Each drive of a sumo robot hangs on one of these, 600 a year, used indoors; x runs back from the blade's edge, z up from the ring. The gearmotor's face lies against it with a 12 mm boss, 5.5 mm long, on the axle at (156.5, 20.5) and M3 threads at x 146.6 and 173.4, z 18.8 and 34.3, while a hub turns 7.5 mm from that face; below is a floor at z 12 with M3 screws at x 131 and 173.4 and a slot 27 x 6.5 mm centred at x 154.3, open down to z 8, and above is a deck at z 35 that ends at x 139 and has a screw at x 131; the slot and these three screws are centred 3 mm outside the gearmotor's face. It must hold 720 N upward on the wheels, 20.5 mm outside the gearmotor's face, and 0.5 N m of stall torque, yet let the gearmotor lift out with the deck in place.

A flat plate does this without a bend that could spring: 6 mm S355, laser-cut, with the motor's holes and three edge threads made in one jig, then powder-coated. It leaves 1.5 mm to the hub, and an M3 thread in its edge keeps 1.5 mm of steel on each side.

The seat round the boss is 12.4 mm wide and open at the top, so the gearmotor lifts straight out. The upward wheel load therefore goes through the four face screws: 720 / 4 = 180 N of shear each, plus tension from the wheels' offset.

That load also tips the plate inward. A tab in the floor's slot and two screws 42 mm apart hold its foot, and a shoulder at z 35 leans on the deck through a third screw. I estimate 235 MPa at the seat, against a yield of 355, to be confirmed by a drop test.

The plate is the same for left and right. The rear thread is short, as it opens into a motor screw's hole.

The part in FreeCAD (millimetres):

```python
"""Motor bracket. One plate for both sides; it lies flat, and its y is the height over the ring."""

import FreeCAD as App
import Part
from FreeCAD import Vector
from math import cos, radians, sin

PLATE = 2.5
SHEET = 1.5
BRACKET_T = 6
M3 = 3
M3_CORE = 2.5
M3_CLEAR = 3.4
BASE_Z = 8
BASE_TOP = BASE_Z + PLATE
FLOOR_TOP = BASE_TOP + SHEET
WHEEL_D = 41
AXLE_X, AXLE_Z = 156.5, WHEEL_D / 2
MOTOR_OFFSET = 7
MOTOR_CLOCK = 30
MOTOR_PCD = 31
MOTOR_X = AXLE_X + MOTOR_OFFSET * sin(radians(MOTOR_CLOCK))
MOTOR_Z = AXLE_Z + MOTOR_OFFSET * cos(radians(MOTOR_CLOCK))
MOTOR_SCREWS = [(MOTOR_X + MOTOR_PCD / 2 * cos(radians(a)), MOTOR_Z + MOTOR_PCD / 2 * sin(radians(a))) for a in (30, 150, 210, 330)]
BRACKET_X = (126, 178)
BRACKET_TOP = 39
BRACKET_SHOULDER_X = 142
BRACKET_TAB_X = (141, 167.5)
BRACKET_TAB_Z = 8.3
BRACKET_SEAT, BRACKET_SEAT_FLARE = 12.4, 2  # open at the top, so that a gearmotor lifts out past the deck
BRACKET_FRONT_SCREW, BRACKET_REAR_SCREW = 131, MOTOR_SCREWS[-1][0]  # the rear thread opens into a motor screw's hole
BRACKET_FRONT_TAP, BRACKET_REAR_TAP, TAP_RUN_OUT = 7.5, 5, 1.5
POST_L = 23
DECK_Z = FLOOR_TOP + POST_L


def nearest(edges, points):
    """The upright edge nearest to each point."""
    return [min(edges, key=lambda e: e.CenterOfMass.distanceToPoint(Vector(x, y, BRACKET_T / 2))) for x, y in points]


BRACKET_THREADS = [((BRACKET_FRONT_SCREW, FLOOR_TOP), 1, BRACKET_FRONT_TAP), ((BRACKET_FRONT_SCREW, DECK_Z), -1, BRACKET_FRONT_TAP),
                   ((BRACKET_REAR_SCREW, FLOOR_TOP), 1, BRACKET_REAR_TAP)]


def bracket_flat():
    (front, rear), (tab0, tab1), seat = BRACKET_X, BRACKET_TAB_X, [AXLE_X + s * BRACKET_SEAT / 2 for s in (-1, 1)]
    mouth = [(seat[1] + BRACKET_SEAT_FLARE, BRACKET_TOP), (seat[0], BRACKET_TOP)]
    outline = [(front, FLOOR_TOP), (tab0, FLOOR_TOP), (tab0, BRACKET_TAB_Z), (tab1, BRACKET_TAB_Z), (tab1, FLOOR_TOP), (rear, FLOOR_TOP),
               (rear, BRACKET_TOP), (BRACKET_SHOULDER_X, BRACKET_TOP), (BRACKET_SHOULDER_X, DECK_Z), (front, DECK_Z)]
    wire = Part.makePolygon([Vector(x, y, 0) for x, y in outline + outline[:1]])
    flat = Part.Face(wire).extrude(Vector(0, 0, BRACKET_T))
    flat = flat.makeFillet(3, nearest(flat.Edges, [(rear, BRACKET_TOP), (BRACKET_SHOULDER_X, BRACKET_TOP)]))
    flat = flat.makeFillet(1, nearest(flat.Edges, [(tab0, BRACKET_TAB_Z), (tab1, BRACKET_TAB_Z), (front, FLOOR_TOP), (front, DECK_Z), (rear, FLOOR_TOP)]))

    left, right = [Vector(x, AXLE_Z, 0) for x in seat]
    mouth_right, mouth_left = [Vector(x, y, 0) for x, y in mouth]
    slot = Part.Wire([
        Part.Arc(left, Vector(AXLE_X, AXLE_Z - BRACKET_SEAT / 2, 0), right).toShape(),
        Part.LineSegment(right, mouth_right).toShape(),
        Part.LineSegment(mouth_right, mouth_left).toShape(),
        Part.LineSegment(mouth_left, left).toShape(),
    ])
    flat = flat.cut(Part.Face(slot).extrude(Vector(0, 0, BRACKET_T)))
    return flat.makeFillet(1.5, nearest(flat.Edges, mouth))


bracket = bracket_flat()
for x, y in MOTOR_SCREWS:
    bracket = bracket.cut(Part.makeCylinder(M3_CLEAR / 2, BRACKET_T, Vector(x, y, 0)))
for (x, y), way, depth in BRACKET_THREADS:
    start, axis = Vector(x, y, BRACKET_T / 2), Vector(0, way, 0)
    bracket = bracket.cut(Part.makeCylinder(M3 / 2, depth, start, axis))
    bracket = bracket.cut(Part.makeCylinder(M3_CORE / 2, depth + TAP_RUN_OUT, start, axis))

result = bracket
Part.show(result)
```
